Design the panel that fills the wedge between a hen run's side frame and its sloping roof. It also guides the bar that works the house door. Datum: top of the frame's rail, at the frame's front end.

- The frame is 33 mm wide and 747 mm long, ending at the house. Its rail stops 44 mm short of each end, at an ASA corner block whose top falls away by up to 0.6 mm toward the outside.
- The roof's underside is 10 mm up at the datum and rises at 10.5°. From 729 mm on, a strip hangs 8 mm below it.
- Two roof supports take M6 screws at (316.7, 30.1) and (592, 81.1) mm.
- The bar, 30 x 16 mm, slides through at 712 mm, 1 mm above the rail. Someone leaning on it can press it sideways with about 490 N.
- A 60 x 28 mm bolt stands above it on the outer face, its mouth 24 mm up. Its 4 mm rivets are 10 and 50 mm above the mouth, 9.5 mm either side.
- The supports end 10.5 mm inside the panel's outer face, which lies 2.5 mm inside the rail's.

Outdoors; 5,000 a year.

A tapered outline with a slot and several holes suits a router, so I cut the panel from 10 mm rigid PVC sheet. It stands outdoors unpainted and cements straight to the rail. The thickness leaves 0.5 mm before the supports' ends.

The top edge follows the roof. Over the last 33 mm it drops 20 mm further, to clear the hanging strip. The panel stops 1 mm short of the house.

The bar's slot is open at the bottom edge, so a bar that is pressed down lands on the frame, and the panel only guides it sideways. It is 32 mm wide, for 1 mm of play a side, and 24 mm high, with 6 mm corner radii that the cutter can leave. Its straight sides reach 18 mm, past the bar's top at 17 mm. In a slot only 21 mm high the radii start 15 mm up, so the bar's top corners strike them after about 0.7 mm and a hard push dents them. At 24 mm the slot ends level with the bolt's mouth, which leaves 8 mm of sheet below the lower rivet holes. A sideways push of 490 N on 10 x 16 mm of edge is then about 3 MPa. There is still 18 mm of sheet between the slot and the house end. Its foot stands over the corner block, uncemented, so it bends: 490 N x 15 mm on 10 x 18²/6 = 540 mm³ is about 14 MPa, well under the sheet's strength of about 50 MPa.

The support screws get 6.5 mm holes. Four 4.1 mm rivet holes are drilled in a jig, so the bolt lines up with the bar.

CAD program (CadQuery, mm):

```python
"""Door gable. x runs toward the house from 33 mm in front of the brief's datum, y runs up from the datum, and the outer face is at z = 10."""

from math import cos, radians, sin, tan
import cadquery as cq

SIDES = (1, -1)  # right, left
PEN_L = 780
T = 10  # thickness of boards and sheet
STRIP_W = 30
STRIP_T = 16
M6_CLEAR = 6.5
RIVET_HOLE = 4.1
BAR = 33
FRAME_H = 783
BOLT_NOSE = 5
CASE_HOLES = [(along, side * 9.5) for along in (10, 50) for side in SIDES]  # from the case's mouth
FLAT_W = 45
PORT_AT = 7
PULL_Y = 745
PULL_LIFT = 1
PULL_SLOT_H = 24  # its corner radii start above the bar's top
DOOR_BOLT_Z = FRAME_H + PULL_LIFT + STRIP_T + BOLT_NOSE + 2  # the mouth of its case
PITCH = 10.5
RISE = tan(radians(PITCH))
PEN_EAVE_Y = -21
PEN_BARS = (370, 650)
CUTTER_R = 6


def pen_port(up):
    """Y and Z of a port, from its place along the roof's slope."""
    a, off = radians(PITCH), PORT_AT - FLAT_W
    return (PEN_EAVE_Y + up * cos(a) - off * sin(a), FRAME_H + up * sin(a) + off * cos(a))


PEN_PORTS = [pen_port(up) for up in PEN_BARS]

door = True


def top(y):
    return (y - PEN_EAVE_Y) * RISE


end = PEN_L - 1  # its top corner is cut back under the roof's head strip
gable = (
    cq.Workplane("XY")
    .polyline([(BAR, 0), (end, 0), (end, top(end) - 20), (end - BAR, top(end - BAR)), (BAR, top(BAR))])
    .close()
    .extrude(T)
    .faces(">Z")
    .workplane(origin=(0, 0, T))
    .pushPoints([(y, z - FRAME_H) for y, z in PEN_PORTS])
    .hole(M6_CLEAR)
)
if door:
    pull_slot = (
        cq.Workplane("XY", origin=(PULL_Y, 0, 0))
        .rect(STRIP_W + 2, 2 * PULL_SLOT_H)
        .extrude(T)
        .edges("|Z")
        .fillet(CUTTER_R)
    )
    gable = (
        gable.cut(pull_slot)
        .faces(">Z")
        .workplane(origin=(0, 0, T))
        .pushPoints([(PULL_Y + across, DOOR_BOLT_Z - FRAME_H + along) for along, across in CASE_HOLES])
        .hole(RIVET_HOLE)
    )

result = gable
```
